This is the tyre for a 42 kg laboratory robot that steers by skidding: its four wheels slide sideways whenever it turns on the spot. It runs on smooth indoor floors at up to 1 m/s.

The axle stands 90 mm above the floor. The hub motor's rim is a plain cylinder, 148 mm across and 41 mm wide, with a flange 154 mm across on its inboard side. The flange's face lies 21 mm inboard of the wheel's middle plane. The robot's side wall stands 27 mm inboard of that plane.

Each wheel carries about 103 N. The motor gives up to 12 N m, and a turn drags the tyre sideways with about 72 N. We fit 400 a year, and the tooling budget is small.

An axle height of 90 mm fixes the outside at 180 mm, so 16 mm of rubber lies over the rim. Natural rubber grips and stands up to the scrubbing. A solid tyre cannot go flat in a lesson.

The tyre is 42 mm wide. It rests against the rim's flange and stays 6 mm clear of the side wall. Both shoulders are rounded to 12 mm, which leaves a flat tread 18 mm wide. When the wheel slides sideways it then rides on a curve, not on a square edge that could catch and roll under.

The bore is a plain 148 mm cylinder, bonded to the rim. The motor's 12 N m is 162 N at that radius, spread over some 19,000 mm², so the bond is hardly loaded.

Two grooves, 3 mm wide and 1 mm deep, run round the tread. They do not lock the tyre into a mould that only opens sideways: the ribs that form them stand 1 mm into rubber 16 mm thick, which gives way by some 6% as the tyre is pulled out. So a plain mould in two halves, split at the tyre's middle plane, will do, and the tread needs no segments that draw outward. One pressing mould serves all four wheels.

The model, in build123d:

```python
"""Tyre."""

from build123d import *

TYRE_D, TYRE_W, TYRE_SHOULDER, RIM_D = 180, 42, 12, 148
TREAD_GROOVE, TREAD_GROOVE_AT = (3, 1), 5

with BuildPart() as tyre:
    with BuildSketch(Plane.XZ) as section:
        with Locations((RIM_D / 2, 0)):
            Rectangle((TYRE_D - RIM_D) / 2, TYRE_W, align=(Align.MIN, Align.CENTER))
        fillet(section.vertices().group_by(Axis.X)[-1], TYRE_SHOULDER)
        with Locations((TYRE_D / 2, TREAD_GROOVE_AT), (TYRE_D / 2, -TREAD_GROOVE_AT)):
            Rectangle(2 * TREAD_GROOVE[1], TREAD_GROOVE[0], mode=Mode.SUBTRACT)
    revolve(axis=Axis.Z)

result = tyre.part
```
